- Stiffens a three-spoke wheel centre where the spokes leave the hub; one goes between each pair of neighbours.
- Datum: the wheel's axis.
- Spokes: mild steel tubes, 28 mm outside and 2 mm wall, 120° apart in one plane. They are welded to the flats of a hexagonal hub, 25 mm from the axis, and end at a rim of 234 mm radius.
- The hub's spoke welds must stay clear.
- Wheel torque: 200 N m peak in both directions, shared by the three spokes.
- Runs in mud, which must not pack between the spokes; the whole wheel is painted after welding.
- 600 a year.

At 200 N m each spoke feels 285 N at the rim. Taken as a cantilever, it bends most at its weld to the hub, the worst place for fatigue. A plate between two spokes moves that peak outward. At 85 mm from the axis the moment is 285 N x 149 mm = 42 N m, about 43 MPa in the tube, away from the hub's weld.

So the plate follows each spoke from 32 to 85 mm, which gives 53 mm of weld a side. Its inner edge stands 3 mm off the hub's flat and leaves the hub's own seams alone. The outer edge is hollowed to 46 mm from the axis, which keeps the gap between the spokes open for mud to fall out. The corners end in a blunt 4 mm edge, since a feather edge would burn away in welding.

It is laser-cut from 4 mm S235, like the tubes it joins, with no bends, and is painted with the wheel.

The model, in CadQuery:

```python
"""Wheel gusset."""

import math

import cadquery as cq

SPOKE_D = 28
GUSSET_T, GUSSET_FROM, GUSSET_TO, GUSSET_WAIST = 4, 32, 85, 46


def beside_spoke(along, gap=0):
    a, side = math.radians(60), -SPOKE_D / 2 - gap
    return (
        along * math.cos(a) - side * math.sin(a),
        along * math.sin(a) + side * math.cos(a),
    )


inner, outer = beside_spoke(GUSSET_FROM), beside_spoke(GUSSET_TO)
tip = beside_spoke(GUSSET_TO, 4)

gusset = (
    cq.Workplane("XY")
    .moveTo(*tip)
    .lineTo(*outer)
    .lineTo(*inner)
    .lineTo(inner[0], -inner[1])
    .lineTo(outer[0], -outer[1])
    .lineTo(tip[0], -tip[1])
    .threePointArc((GUSSET_WAIST, 0), tip)
    .close()
    .extrude(GUSSET_T)
)

result = gusset
```
